Air tubes and a cable reach a robot tool through a ribbed conduit, whose gland needs a firm seat in front of the tool's cross bracket. The gland has an M32 × 1.5 thread, a 44 mm flange above and a lock nut 41 mm across flats below. With the gland's axis as datum, the bracket's underside runs from 76 to 91 mm behind it. On its middle line, at 83.5 mm, it has M5 threads 17 and 2 mm to the left and an M4 thread 9 mm to the right; the M4 screw also holds a sensor box under this part. Allow for a 50 N tug on the conduit, up or down. Yearly quantity: 20.

This is a flat tongue under the bracket, cut by laser from 4 mm stainless steel 304 and tumbled. A flat part needs no bending, and the gland clamps it between flange and nut.

The tongue is 50 mm wide and ends in a 25 mm radius round the gland. The nut measures about 47 mm across its corners, so it bears fully. The hole is 32.5 mm, for the M32 thread.

A 50 N tug upward acts 76 mm in front of the bracket and gives 3.8 N m. Over the tongue's 50 × 4 mm section that is 29 MPa. A tug downward hangs on the screws, 83.5 mm from the gland's axis, and gives 4.2 N m. There the three holes leave 34.5 mm of the width, which makes 45 MPa, still far below the steel's yield of about 200 MPa.

Two 5.5 mm holes take the M5 screws from below. A 4.5 mm hole lets the sensor box's screw pass through into the bracket, so it helps to hold the tongue. The rear edge ends flush with the bracket's back, with 3 mm corners.

The model, in FreeCAD:

```python
"""Conduit plate."""

import math

import FreeCAD as App
import Part
from FreeCAD import Vector

CLEARANCE = {3: 3.4, 4: 4.5, 5: 5.5, 6: 6.6, 8: 9.0}  # ISO 273 medium
COLLAR_T = 10
FLANGE_T = 10
BAR_L = 151
BAR_Y = COLLAR_T + FLANGE_T
BRACKET_T = 15
POCKET_DEPTH = 12
BRACKET_FRONT = BAR_Y + BAR_L - POCKET_DEPTH
BRACKET_BACK = BRACKET_FRONT + BRACKET_T
BRACKET_MID = BRACKET_BACK - BRACKET_T / 2
FLAT_T = 4
SHEET_CORNER = 3
GLAND_X = 109.5
GLAND_Y = 83
LOBE_W = 50
GLAND_HOLE = 32.5
LOBE_SCREW = 5
LOBE_SCREW_XS = (92.5, 107.5)
BOX_X = 162
BOX_SCREW = 4
BOX_SCREW_PITCH = 87
BOX_SCREW_XS = (BOX_X - BOX_SCREW_PITCH / 2, BOX_X + BOX_SCREW_PITCH / 2)
LOBE_HOLES = [(x - GLAND_X, BRACKET_MID - GLAND_Y) for x in LOBE_SCREW_XS]
LOBE_BOX_HOLE = (BOX_SCREW_XS[0] - GLAND_X, BRACKET_MID - GLAND_Y)

r = LOBE_W / 2
top = BRACKET_BACK - GLAND_Y
c = SHEET_CORNER
m = c * (1 - math.sqrt(0.5))  # corner to middle of its arc, along x and y

outline = Part.Wire([
    Part.Arc(Vector(-r, 0, 0), Vector(0, -r, 0), Vector(r, 0, 0)).toShape(),
    Part.LineSegment(Vector(r, 0, 0), Vector(r, top - c, 0)).toShape(),
    Part.Arc(Vector(r, top - c, 0), Vector(r - m, top - m, 0), Vector(r - c, top, 0)).toShape(),
    Part.LineSegment(Vector(r - c, top, 0), Vector(-r + c, top, 0)).toShape(),
    Part.Arc(Vector(-r + c, top, 0), Vector(-r + m, top - m, 0), Vector(-r, top - c, 0)).toShape(),
    Part.LineSegment(Vector(-r, top - c, 0), Vector(-r, 0, 0)).toShape(),
])
plate = Part.Face(outline).extrude(Vector(0, 0, FLAT_T))

holes = [Part.makeCylinder(GLAND_HOLE / 2, FLAT_T + 2, Vector(0, 0, -1))]
for x, y in LOBE_HOLES:
    holes.append(Part.makeCylinder(CLEARANCE[LOBE_SCREW] / 2, FLAT_T + 2, Vector(x, y, -1)))
x, y = LOBE_BOX_HOLE
holes.append(Part.makeCylinder(CLEARANCE[BOX_SCREW] / 2, FLAT_T + 2, Vector(x, y, -1)))

result = plate.cut(holes)
Part.show(result)
```
